- Close the left side of one pole of a three-pole, 240 V breaker.
- In mm, 4/54 means 4 behind the shoulder and 54 high. L is left of the pole's middle. The base opens at L5.2; the pole ends at L12.7.
- Bear the handle's Ø3.6 journal at 4/54 to L7.5, under 12.5 N; the armature's 2 × 1.2 trunnion at 8/34 to L7.2; the cam's Ø7.7 hub at 17/39.3 to L7.7, its 4 mm square bar passing through; the cradle's Ø4 post at 32.7/65 to L3.5.
- Clear the arc chute: L8.6, from 44/45.6 to 53.8/59.2.
- Keep in the spring at 0.5/38 (L1.3), nut at 3/22 (L3.2) and load strap at 17.5/23.5 (L3.2).
- Hold the load lug, 10 high and to L5.1, from 7 to 23.8 along its screw's axis, which starts at 11.5/13.1 and rises 12° to the rear. Leave the driver's way open from the front and the wire's from below.
- Ø3 rivets: 6/74.6, 6.2/41.5, 40.5/16.3, 52.7/66.2.
- Line tabs, 12.7 wide at 25.4 pitch, top 94.3, need 19 through air.
- No arc gas at the front.
- 300,000 yearly, plus 150,000 without the bar's passage, from the same tooling.

This cover parts two phases and carries one end of the handle's, armature's, cam's and cradle's pivots. I compression-mould it in phenolic, which does not melt near an arc. The mould opens across the pole, so all bearings lie along the draw.

- **Walls:** 3.3 mm beside the works, 2.7 mm under the shallow outside recesses.
- **Handle bearing:** about 1.3 mm of full bearing carries 12.5 / (3.6 × 1.3) = 2.7 MPa.
- **Fin:** it is 3 mm thick at its rim and stands 7.5 mm above the tabs. The way round it is 7.7 + 3 + 11, about 21.5 mm with rounded edges.
- **Spigots:** four, 6 mm across and 6 mm high, locate the cover. They sleeve the rivets, so the seam does not open straight onto steel.
- **Lips:** one 7 mm high laps the seam behind the face against gas; one 3 mm high runs along the vent.
- **Keepers:** three blocks hold spring, nut and strap in the base.
- **Bar hole:** 6.4 mm lets the square bar turn. A removable mould pin forms it, so end covers share the mould.

The small raised ring on the front needs a slide.

The model, in CadQuery:

```python
"""Cover. X is the depth behind the shoulder, Y the height. Z is L while it is built; the last line mirrors it, so the finished cover lies at Z = -L."""

from math import atan2, copysign, cos, degrees, pi, radians, sin, tan
import cadquery as cq

PITCH = 25.4
DRAFT = 0.6
PLAY, SEAT_PLAY, LEAD_IN = 0.15, 0.2, 0.5
SIDE = PITCH / 2
SEAM = 5.2  # cover meets base this far left of the pole's middle
FLOOR = 9.4
BOTTOM, TOP, BACK = 9, 80, 60.3
BODY = [(0, BOTTOM), (BACK, BOTTOM, 1.2), (BACK, 21.5, 0.3), (59.2, 22, 0.3), (59.2, 63.2, 0.3), (BACK, 63.7, 0.3), (BACK, 74.8, 0.3),
        (58.8, 75.8, 0.3), (58.8, 81.4), (56, 81.4), (55, TOP), (0, TOP)]  # rear ledges take the clips of the mounting pan
FACE, FACE_SIDE, FACE_FROM, FACE_TO = -4.8, 10.2, 15.8, 72.5  # stands in the dead-front opening of a 1 inch panel
PAD_DEPTH, PAD_EDGE, PADS = 1.1, -0.3, [(31.4, 45.6), (62.8, 76)]  # sunk pads above and below the handle
RING_AT, RING_D, RING_BORE, RING_H = (38.8, 8), 3.4, 2.4, 0.2  # on the cover's lower pad
RELIEF_DEPTH, RELIEF_FROM, RELIEF_TO = 0.25, 72.8, 78  # shallow field on the upper shoulder
FIN_IN, FIN_OUT, FIN_FROM, FIN_TO, FIN_TOP, FIN_ROOT = 8, 11, 6, 49, 101.8, 2
PIP_AT, PIP_R, PIP_H = (31, 98.3), 1.7, 1.3
FIN_PANEL = (FIN_FROM + 3, TOP + 1.5, FIN_TO - 2, FIN_TOP - 2.5)
EAR_IN, EAR_OUT = 9, 11.3
EAR = [(5.7, 11), (5.7, 0, 1.5), (49.5, 0, 3), (51.2, 11)]
EAR_GAP = (5, -1, 52, BOTTOM + 0.4)  # the wire comes in between the ears
NOTCH_SIDE, NOTCH_R, LEDGE_IN, STEP_IN = 7.2, 0.8, 3.9, SEAM
STEP = [(24, 9.4), (24, 4.2), (32, 4.2, 3), (42, 10.5), (33, 10.5)]  # shields the lug from the vent
SIDE_RECESS_DEPTH = 0.6
SIDE_RECESSES = [[(43, 23, 3), (19.5, 15.5), (36, 10.6, 2), (47.5, 12, 3)],
                 [(54, 60.5), (38, 60), (28, 64.5), (40, 70.5), (45, 66), (54, 66)],
                 [(21, 67), (31, 68), (31, 73.3), (21, 73.3)],
                 [(6, 46.3), (6, 31.5, 2), (19, 30.3, 2), (19.6, 46.3)],
                 [(11.5, 76.6), (53, 76.6), (53, 78.2), (11.5, 78.2)],
                 [(2, 19), (14, 19), (14, 22.6), (2, 22.6)]]
RIVETS = [(6, 74.6), (6.2, 41.5), (40.5, 16.3), (52.7, 66.2)]
RIVET_D = 3
RIVET_SINK_D = 8.2
RIVET_SINK = 2
SPIGOT_D, SPIGOT_H, SPIGOT_PLAY = 6, 6, 0.25  # locate the cover and keep 8 of creepage to the rivets
FRONT_WALL = -1  # its inner face
DEEP = [(11.5, 76.5), (25.5, 76.5), (25.5, 73.7), (36.9, 73.7, 3), (36.9, 62.9), (42, 62.9), (42, 43.8), (35.9, 43.8, 1.3), (45.2, 37.7), (50.9, 36.9),
        (50.9, 24), (30, 26.2), (19.3, 26.4), (17.4, 28.2), (11.5, 28.3),  # the same pocket as in the base, where the braid runs
        (11.5, 49.5), (20, 49.5), (21, 54), (26.3, 58.3), (26.3, 70.3), (11.5, 70.3)]  # the wall left standing keeps the arm and the kicker pin in
CORINGS = [[(43.5, 67.5), (47.5, 67.5), (49.5, 71.5), (56.5, 72), (56.5, 75.8), (50, 75.8), (50, 77.5), (43.5, 77.5)],
           [(2, 64.5), (5.5, 64.5), (6, 69.8), (2, 69.8)], [(45.2, 22), (51.2, 21.8), (45.2, 15.8)], [(51.6, 11.3), (58, 11.3), (58, 17.7)]]  # even out the walls
LAPS = [([(FRONT_WALL, 44.4), (-2.3, 44.4), (-2.3, 17.6), (0, 17.6), (0, 19), (FRONT_WALL, 19)], 7),  # lips of the cover, and their height: behind the face
        ([(56.5, 22), (57.8, 22), (57.8, 60), (56.5, 60)], 3)]  # along the vent
HANDLE_AT = (4, 54)
JOURNAL_D = 3.6
JOURNAL_END = 7.5
CRADLE_AT, CRADLE_T, POST_D, POST_END, POST_BOSS_D = (32.7, 65), 1.5, 4, 3.5, 7
ARMATURE_AT, ARMATURE_T = (8, 34), 1.2
ARMATURE_FACE = ARMATURE_AT[1] + ARMATURE_T / 2
GUIDE = [(26, ARMATURE_FACE - 0.04), (29, ARMATURE_FACE - 0.04), (29, 45), (26, 45), (26, 39.5), (22.2, 39.3), (22.2, 37.4), (26, 37.4)]  # ribs beside the cradle's leg; they also stop armature and cam
TRUNNION_SEAT = (ARMATURE_AT[0], ARMATURE_AT[1] + 0.1)
TRUNNION_END = 7.2
TRUNNION_SEAT_D = 2.5
RETURN_X = 0.45
RETURN_D = 2.5
RETURN_L = 7
CHUTE_SIDE = 8.6
CHUTE_FROM = 44
CHUTE_TO = 53.8
CHUTE_LOW = 45.6
CHUTE_HIGH = 59.2
SET_SCREW_X = 3.1
NUT_Y = 21
NUT_H = 2.4
NUT_SEAT = 3.3
NUT_KEEPER = (SET_SCREW_X - 2.4, NUT_Y + 0.4, SET_SCREW_X + 2.4, NUT_Y + NUT_H)
SPRING_KEEPER = (FRONT_WALL - 0.5, ARMATURE_FACE + 2, RETURN_X + 1, ARMATURE_FACE + RETURN_L - 0.5)
CAM_AT = (17, 39.3)
CAM_HUB_D = 7.6
CAM_END = 7.7
BAR_W = 4
LUG_PLACE = cq.Location((11.5, 13.1, 0), (0, 0, 1), 12)
LUG_FROM = 7
LUG_TO = 23.8
LUG_L = 10
SCREW_BACK, ROOF = 2.5, 3  # backed out, its head meets a step in the notch's roof
NOTCH = [(-14, -3), (-14, ROOF), (-SCREW_BACK, ROOF, 0), (-SCREW_BACK, 4.2, 0), (6.5, 4.2, 1), (6.5, -6.8)]  # the driver's way to the screw
LOAD_W, LOAD_RUN = 6.3, 23.5
GRIPS = (13, 22)
STRAP_KEEPER = (GRIPS[0] + 1.5, LOAD_RUN - 0.7, GRIPS[1] - 1.5, LOAD_RUN + 0.7)


def corners(x0, y0, x1, y1):
    return [(x0, y0), (x1, y0), (x1, y1), (x0, y1)]


def left(v):
    return cq.Vector(-v.y, v.x, 0)


def outline(points, r, inset=0, z=0):
    """The round corners of a counterclockwise polygon that is moved in by inset: first and last point, centre and radius.
    A third number is that corner's own radius."""
    places = [cq.Vector(p[0], p[1], z) for p in points]
    bends = []
    for i, point in enumerate(points):
        at = places[i]
        u = (at - places[i - 1]).normalized()
        v = (places[(i + 1) % len(places)] - at).normalized()
        turn, spread = u.cross(v).z, 1 + u.dot(v)
        at = at + (left(u) + left(v)) * (inset / spread)
        radius = point[2] if len(point) > 2 else r
        if radius:
            radius -= copysign(inset, turn)
        reach = radius * abs(turn) / spread
        first, last = at - u * reach, at + v * reach
        bends.append((first, last, first + left(u) * copysign(radius, turn), radius))
    return bends


def flat(bends):
    """The plane face inside an outline."""
    edges = []
    for i, (first, last, centre, radius) in enumerate(bends):
        edges.append(cq.Edge.makeLine(bends[i - 1][1], first))
        if radius:
            middle = centre + ((first + last) * 0.5 - centre).normalized() * radius
            edges.append(cq.Edge.makeThreePointArc(first, middle, last))
    return cq.Face.makeFromWires(cq.Wire.assembleEdges(edges))


def placed(solid, start, end, edge):
    """Rounds the far rim of a solid that stands on Z = 0, and sets it between start and end."""
    if edge:
        solid = solid.fillet(edge, solid.faces(">Z").Edges())
    if end < start:
        solid = solid.mirror("XY")
    return solid.translate(cq.Vector(0, 0, start))


def drafted(points, start, end, r=0.6, edge=0, draft=DRAFT):
    """A prism from Z = start to end that narrows by the draft; edge rounds its far rim."""
    height = abs(end - start)
    if sum(p[0] * q[1] - q[0] * p[1] for p, q in zip(points, points[1:] + points[:1])) < 0:
        points = points[::-1]
    foot = outline(points, r)
    rim = outline(points, r, height * tan(radians(draft)), height)
    faces = [flat(foot), flat(rim)]
    for i, (low, high) in enumerate(zip(foot, rim)):
        side = [foot[i - 1][1], low[0], high[0], rim[i - 1][1]]
        faces.append(cq.Face.makeFromWires(cq.Wire.makePolygon(side, close=True)))
        first, last, centre, radius = low
        if radius:  # the corner is part of a cone
            a, b = first - centre, last - centre
            begin = a if a.cross(b).z > 0 else b
            cone = cq.Solid.makeCone(radius, high[3], height, angleDegrees=degrees(a.getAngle(b)))
            cone = cone.moved(cq.Location(centre, cq.Vector(0, 0, 1), degrees(atan2(begin.y, begin.x))))
            faces += [face for face in cone.Faces() if face.geomType() == "CONE"]
    return placed(cq.Solid.makeSolid(cq.Shell.makeShell(faces)), start, end, edge)


def disc(at, d, start, end, edge=0):
    """A round pin from Z = start to end that narrows by the draft; edge rounds its far rim."""
    height = abs(end - start)
    cone = cq.Solid.makeCone(d / 2, d / 2 - height * tan(radians(DRAFT)), height, cq.Vector(*at, 0))
    return placed(cone, start, end, edge)


def bearing(at, d, mouth, floor):
    """A blind hole with a lead-in at its mouth."""
    lead = cq.Solid.makeCone(d / 2 + LEAD_IN, d / 2 - LEAD_IN, 2 * LEAD_IN, cq.Vector(*at, mouth))
    return disc(at, d, mouth, floor).fuse(lead)


def case_outside():
    """The cover before it is hollowed, from its seam outward."""
    half = (
        cq.Workplane(obj=drafted(BODY, SEAM, SIDE))
        .union(drafted(corners(FACE, FACE_FROM, 2, FACE_TO), SEAM, FACE_SIDE, 0.8, 0.4))
        .union(drafted(EAR, SEAM, EAR_OUT, edge=0.4))
        .union(drafted(corners(FIN_FROM, TOP - 3, FIN_TO, FIN_TOP), SEAM, FIN_OUT, 1.2, 0.4))
        .cut(drafted(corners(*FIN_PANEL), FIN_OUT, FIN_OUT - SIDE_RECESS_DEPTH))
    )
    for low, high in PADS:
        half = half.cut(drafted(corners(FACE - 3, low, FACE + PAD_DEPTH, high), SIDE, PAD_EDGE, 1.5))
    ring = (
        cq.Workplane("YZ", origin=(FACE + PAD_DEPTH, 0, 0))
        .center(*RING_AT)
        .circle(RING_D / 2)
        .circle(RING_BORE / 2)
        .extrude(RING_H, both=True)
    )
    half = half.union(ring)
    half = half.cut(drafted(corners(-2, RELIEF_FROM, RELIEF_DEPTH, RELIEF_TO), SIDE, SEAM, 0))
    for recess in SIDE_RECESSES:
        half = half.cut(drafted(recess, SIDE, SIDE - SIDE_RECESS_DEPTH))
    for at in RIVETS:
        half = half.cut(disc(at, RIVET_SINK_D, SIDE, SIDE - RIVET_SINK))
    return half


def cover():
    lug_x, lug_y = LUG_FROM - PLAY, -LUG_L / 2 - PLAY
    ledge = [(5, -7, 1.5), (LUG_TO - 0.2, -7), (LUG_TO - 0.2, lug_y), (lug_x, lug_y, 0), (lug_x, 3.5), (5, 3.5)]
    chute = corners(CHUTE_FROM - SEAT_PLAY, CHUTE_LOW - SEAT_PLAY, CHUTE_TO + SEAT_PLAY, CHUTE_HIGH + SEAT_PLAY)

    half = case_outside().cut(drafted(NOTCH, SEAM, NOTCH_SIDE, 1, NOTCH_R).moved(LUG_PLACE))
    for pocket in [DEEP, *CORINGS]:
        half = half.cut(drafted(pocket, SEAM, FLOOR))
    half = half.cut(drafted(corners(*EAR_GAP), SEAM, EAR_IN, 0))
    # outline at the floor, which keeps its play whatever the draft
    half = half.cut(drafted(chute, CHUTE_SIDE + SEAT_PLAY, SEAM, 0, draft=-DRAFT))

    # bosses
    half = (
        half.union(disc(CRADLE_AT, POST_BOSS_D, FLOOR, CRADLE_T / 2 + PLAY))
        .union(disc(CAM_AT, CAM_HUB_D + 5, FLOOR, SEAM))
        .union(drafted(ledge, EAR_IN, LEDGE_IN, 0.3).moved(LUG_PLACE))
        .union(drafted(STEP, EAR_IN, STEP_IN))
        .union(drafted(GUIDE, FLOOR, CRADLE_T / 2 + PLAY, edge=0.4))
    )
    for at, d, depth in ((HANDLE_AT, JOURNAL_D + 0.24, JOURNAL_END), (TRUNNION_SEAT, TRUNNION_SEAT_D, TRUNNION_END), (CAM_AT, CAM_HUB_D + 0.25, CAM_END)):
        half = half.cut(bearing(at, d, SEAM, depth + SEAT_PLAY))
    half = half.cut(disc(CAM_AT, 1.6 * BAR_W, SEAM, SIDE))

    # fin with its root and pip, socket for the post, spigots, lips and keepers
    half = half.cut(drafted(corners(FIN_FROM - 1, TOP - 0.2, FIN_TO + 1, FIN_TOP + 5), SEAM, FIN_IN, 0))
    root_y, root_z = TOP + FIN_ROOT - 0.2, FIN_IN - FIN_ROOT
    root = (
        cq.Workplane("YZ", origin=(FIN_FROM + 0.3, 0, 0))
        .moveTo(TOP - 0.4, root_z)
        .lineTo(root_y - FIN_ROOT, root_z)
        .threePointArc((root_y - FIN_ROOT * cos(pi / 4), root_z + FIN_ROOT * sin(pi / 4)), (root_y, FIN_IN))
        .lineTo(TOP - 0.4, FIN_IN)
        .close()
        .extrude(FIN_TO - FIN_FROM - 0.6)
    )
    half = half.union(root)
    pip_z = FIN_IN - PIP_H + PIP_R + PIP_R * (1 + sin(radians(10))) / 2
    half = half.union(cq.Workplane("XY", origin=(*PIP_AT, pip_z)).sphere(PIP_R, angle2=-10))
    half = half.cut(bearing(CRADLE_AT, POST_D + SPIGOT_PLAY, CRADLE_T / 2 + PLAY, POST_END + 2 * PLAY))
    for at in RIVETS:
        half = half.union(disc(at, SPIGOT_D, SEAM, SEAM - SPIGOT_H, LEAD_IN))
    for lap, height in LAPS:
        half = half.union(drafted(lap, SEAM, SEAM - height, 0.3))
    for keeper, top in ((SPRING_KEEPER, RETURN_D / 2 + PLAY), (NUT_KEEPER, NUT_SEAT), (STRAP_KEEPER, LOAD_W / 2 + PLAY)):
        half = half.union(drafted(corners(*keeper), SEAM, top, 0.3))
    for at in RIVETS:
        half = half.cut(disc(at, RIVET_D + 3 * PLAY, SEAM - SPIGOT_H, SIDE))
    return half


result = cover().mirror("XY")
```
